Needed: the link between a strain wave gear's output ring and the torque sensor of a robot joint. It also houses the motor shaft's front bearing. Datum: the joint's axis and middle plane, z toward the output.

- Gear ring: face at z = 36 with a 66.5 mm recess, 86 mm outside. Twelve M4 threads on a 76 mm circle, the first at 0°.
- Bearing: 26 mm outside, z = 36 to 41. It must be free to slide. A wave washer, 25.6 mm across and 1.4 mm high when fitted, pushes on it from the output side; that height may stray by 0.35 mm.
- Sensor: hub face at z = 46, 59 mm across, with a 22.96 mm spigot that reaches down to z = 43.5. Eight 6.6 mm holes on a 46 mm circle, the first at 22.5°, and a 3 mm pin at radius 26.5, 0°. Outside its hub, its underside lies at z = 47.

Load: 176 N m of torque, and as much tilt. Grease on the gear side. 800 a year.

Everything here centres on one axis, so the part is turned, with pilot and bearing seat cut in one chucking. 7075-T6 carries the preload of M6 threads and screw heads in a short part.

- **Flange, 85 mm across and 5 mm thick:** twelve M4 screws hold it to the gear. Their 4 mm heads end at z = 45, which leaves 2 mm under the sensor's spokes.
- **Boss, 62 mm across, up to z = 46:** it supports the whole sensor hub and stays clear of the M4 heads. Its eight M6 threads run through 11.5 mm of metal.
- **Pilot, 66.49 mm, 1.5 mm high:** with only 0.005 mm of play a side in the gear's recess, the bearing stays true to the gear.
- **Bearing seat, 26 H6:** it ends at z = 42.4, and so leaves 1.4 mm for the washer. The depth sets the preload, but as the washer allows 0.35 mm either way, an ordinary turning tolerance is enough.
- **Bore, 23 H7:** it takes the sensor's spigot. A tight 2.98 mm hole holds the pin.

The part in OpenSCAD (millimetres):

```openscad
/* Output flange 25. */

$fn = 96;

HUB_DOWEL = [3, 8];
TIGHT = 0.02;
SNUG = 0.005;
LEAD_IN = 0.5;
CLEARANCE = 4.5;  // M4, ISO 273

hub = 30;
hub_bolts = 23;
hub_dowel = 26.5;
hub_screw = 6;
hub_screws = 8;
race = 43;
spline_bolts = 38;
teeth = 31.75;
gear_top = 36;

SPIGOT = 1.5;
GEAR_SCREWS = 12;
BEARING = 13;
BEARING_WIDTH = 5;
BEARING_SHOULDER = 11.5;
WAVE_WASHER = [10.7, 12.8, 1.4];
OUTPUT_RIM = 5;
OUTPUT_HEIGHT = 10;
eps = 0.3;

pilot = teeth + 1.5 - SNUG;
boss = min(hub + 1, spline_bolts - 3.3);
bearing_floor = gear_top + BEARING_WIDTH + WAVE_WASHER[2];
hub_face = gear_top + OUTPUT_HEIGHT;

// The rotor's front bearing floats in it, under a wave washer.
profile = [
    [BEARING_SHOULDER, hub_face, LEAD_IN],
    [boss, hub_face, 0.3],
    [boss, gear_top + OUTPUT_RIM],
    [race - 0.5, gear_top + OUTPUT_RIM, 0.3],
    [race - 0.5, gear_top],
    [pilot, gear_top],
    [pilot, gear_top - SPIGOT, 0.3],
    [BEARING, gear_top - SPIGOT, LEAD_IN],
    [BEARING, bearing_floor],
    [BEARING_SHOULDER, bearing_floor]
];

function xy(p) = [p[0], p[1]];
function toward(a, b, c) = a + c * (b - a) / norm(b - a);

// A profile whose corners [r, z, c] are chamfered by c.
function broken(profile) =
    let (n = len(profile))
    [for (i = [0 : n - 1])
        let (here = xy(profile[i]))
        each len(profile[i]) > 2
            ? [for (k = [i + n - 1, i + 1]) toward(here, xy(profile[k % n]), profile[i][2])]
            : [here]];

module circle_of(r, count, start = 0) {
    for (k = [0 : count - 1])
        rotate([0, 0, start + 360 * k / count])
            translate([r, 0, 0])
                children();
}

// Down from z = 0, open at both ends.
module through_hole(d, depth) {
    translate([0, 0, -depth - eps])
        cylinder(d = d, h = depth + 2 * eps);
}

// Down from z = 0, with a drill point below the full depth.
module blind_hole(d, depth, point = 140) {
    rotate_extrude()
        polygon([
            [0, -depth - d / 2 / tan(point / 2)],
            [d / 2, -depth],
            [d / 2, eps],
            [0, eps]
        ]);
}

difference() {
    rotate_extrude($fn = 192)
        polygon(broken(profile));

    // gear screws
    translate([0, 0, gear_top + OUTPUT_RIM])
        circle_of(spline_bolts, GEAR_SCREWS)
            through_hole(CLEARANCE, OUTPUT_RIM);

    // hub screws, tapped
    translate([0, 0, hub_face])
        circle_of(hub_bolts, hub_screws, 180 / hub_screws)
            through_hole(hub_screw, OUTPUT_HEIGHT + SPIGOT);

    // hub dowel, reamed
    translate([hub_dowel, 0, hub_face])
        blind_hole(HUB_DOWEL[0] - TIGHT, HUB_DOWEL[1] / 2 + 1);
}
```
